Two motor controllers have to hang in the triangle between an upright post and a strut, both 35 mm aluminium tubes. Their axes meet at the floor, our datum, and spread at 45°. Each controller is 60 mm wide, 130 mm long and 0.75 kg. It has two M5 threads in its back, 70 mm apart along its centre line. They stand upright side by side on the outer face, between the tubes, with plugs at top and bottom that a hand must be able to grip.

Your part is welded to the inboard side of both tubes. Count on 3 g in any direction, 44 N for the pair. The right side of the craft is a mirror image, and I'd rather not have two different parts. 80 a year altogether.

One flat plate across both tubes carries the pair. Because it has no folds, the same piece turned over fits the right side. It is laser-cut from 2.5 mm 5052-H32.

Its band runs from 242 to 338 mm up the post, where the triangle is wide enough for both controllers and their lower plugs. Each end laps 6 mm past the tube's axis, which gives the weld a seat on the crown of the tube. The outline is therefore a trapezium with one edge sloping at 45°.

The controllers are centred 56 and 120 mm from the post's axis. That leaves 8.5 mm beside the post and 4 mm between them. The plate is 96 mm high, so each 130 mm case stands out 17 mm above and below it and the plugs stay free.

If 44 N acts squarely on it, the plate bends to about 26 MPa. Four 5.5 mm holes take the M5 screws from inboard.

The model, in CadQuery:

```python
"""Rear controller plate."""

import math
import cadquery as cq

CLEARANCE = {3: 3.4, 4: 4.5, 5: 5.5, 6: 6.6, 8: 9, 10: 11}
ROTOR_BASE = 1900
CLAMP_BACK = 41
END_PLATE_THICK = 6
NOSE_Y = CLAMP_BACK + END_PLATE_THICK
TAIL_Y = ROTOR_BASE - NOSE_Y
RAIL_END_X, RAIL_NOSE_Z, RAIL_TAIL_Z, RAIL_BEND = 173, 460, 596, (14, 6500)  # the bend's angle and radius
SILL_X, SILL_Z = 220, 45
BACK_Y = 1400
TAIL_STRUT_END = (140, 505)  # x and z on the plate
SHEET = 2.5
ESC_SCREW_Y = 35
ESC_AT = ((56, 290), (120, 290))  # from the node of post and brace, across and up
ESC_PLATE_Y = (242, 338)  # where the plate lies on the post
ESC_PLATE_LAP = 6


def sin(degrees):
    return math.sin(math.radians(degrees))


def cos(degrees):
    return math.cos(math.radians(degrees))


def rail_node(y):
    """The point of the left side rail's bend that has this y."""
    angle, radius = RAIL_BEND
    run, rise = TAIL_Y - NOSE_Y, RAIL_TAIL_Z - RAIL_NOSE_Z
    chord = math.hypot(run, rise)
    end = (chord / 2 - radius * sin(angle / 2)) / cos(angle / 2)
    along = (y - (NOSE_Y + TAIL_Y) / 2) * chord / run  # from the middle of the rail
    x = RAIL_END_X + end * sin(angle / 2) + math.sqrt(radius**2 - along**2) - radius * cos(angle / 2)
    return cq.Vector(x, y, RAIL_NOSE_Z + rise * (y - NOSE_Y) / run)


def brace_angle():
    """The angle between the rear post and the tail strut."""
    rear = cq.Vector(SILL_X, BACK_Y, SILL_Z)
    post = rail_node(BACK_Y) - rear
    brace = cq.Vector(TAIL_STRUT_END[0], TAIL_Y, TAIL_STRUT_END[1]) - rear
    return math.degrees(post.getAngle(brace))


def brace_reach(y):
    """How far from the post a controller plate reaches at this height, to lap the brace."""
    angle = brace_angle()
    return (abs(y) * sin(angle) + ESC_PLATE_LAP) / cos(angle), y


low, high = ESC_PLATE_Y

result = (
    cq.Workplane("XY")
    .polyline([(-ESC_PLATE_LAP, low), brace_reach(low), brace_reach(high), (-ESC_PLATE_LAP, high)])
    .close()
    .extrude(SHEET)
    .edges("|Z")
    .fillet(ESC_PLATE_LAP / 2)
    .faces(">Z")
    .workplane(origin=(0, 0, SHEET))
    .pushPoints([(x, y + dy) for x, y in ESC_AT for dy in (-ESC_SCREW_Y, ESC_SCREW_Y)])
    .hole(CLEARANCE[5])
)
```
